Loose, greased cables run through a steel tube in the turning axis of a robot's base. They twist and rub as the arm swings. Each end of the tube needs a liner that keeps them off the steel.

1. Tube: bore 40 mm, outside 45 mm, 139 mm long, with an edge at each mouth.
2. The two liners together should cover nearly the whole bore.
3. Cables: a loose bundle of about 25 mm, moving through 170° either way.
4. With its liner fitted, the tube is pushed through a lip seal made for 45 mm. Nothing may catch the lip.
5. The liner must stay put without screws or glue.
6. 2,000 a year, two per arm.

Acetal slides well against cable jackets and machines cleanly, so I turn and bore the liner from acetal tube.

It reaches 68 mm into the steel. Two liners cover 136 of the 139 mm and can't meet in the middle. The bore is 36 mm, which leaves a wall of 2 mm and ample room round the bundle.

The outside is 0.15 mm larger than the tube's bore. That strains the plastic by 0.15 / 40 = 0.4 %, about 10 MPa, enough to hold it and far from yield. A taper at the inner end starts the press.

A collar of Ø44 × 5 covers the steel edge. Its mouth is rounded to 2.5 mm where the cables bend over it, and the bore's inner end is bevelled so that no cable catches there.

The collar meets the seal first. It is smaller than the tube, but a relaxed lip for 45 mm is only about 43 to 44 mm wide, and would catch on a square edge of Ø44. So the collar's outside has a bevel 3 mm long, from Ø44 down to Ø41.5 at the front, which enters even a 43 mm lip with 1.5 mm to spare and spreads it. Behind the collar the tube's own bevel, which starts at Ø43.6, opens the lip to 45 mm. At the front the collar is still 2.75 mm thick, just enough for the mouth's radius of 2.5 mm.

The model, in FreeCAD:

```python
"""Tube liner."""

import math

import FreeCAD as App
import Part
from FreeCAD import Vector

X, Z, ORIGIN = Vector(1, 0, 0), Vector(0, 0, 1), Vector(0, 0, 0)

TUBE_BORE = 40
LINER_BORE, LINER_L, LINER_COLLAR, PLASTIC_PRESS = 36, 68, 5, 0.15
LINER_R = (TUBE_BORE + PLASTIC_PRESS) / 2
MOUTH_R = 2.5

# The collar's bevel spreads the seal's lip as the tube is pushed through
TUBE_LINER = [
    (LINER_BORE / 2, LINER_COLLAR - MOUTH_R),
    (LINER_BORE / 2, 3 - LINER_L),
    (LINER_BORE / 2 + 0.5, -LINER_L),
    (LINER_R - 0.5, -LINER_L),
    (LINER_R, 2 - LINER_L),
    (LINER_R, 0),
    (22, 0),
    (22, LINER_COLLAR - 3),
    (20.75, LINER_COLLAR),
    (LINER_BORE / 2 + MOUTH_R, LINER_COLLAR),
]

points = [X * r + Z * h for r, h in TUBE_LINER]
outline = Part.makePolygon(points)

# The rounded mouth of the bore closes the profile
centre = Vector(LINER_BORE / 2 + MOUTH_R, 0, LINER_COLLAR - MOUTH_R)
middle = centre + Vector(-1, 0, 1) * (MOUTH_R / math.sqrt(2))
mouth = Part.Arc(points[-1], middle, points[0]).toShape()

profile = Part.Face(Part.Wire(outline.Edges + [mouth]))
liner = profile.revolve(ORIGIN, Z, 360)

result = liner
Part.show(result)
```
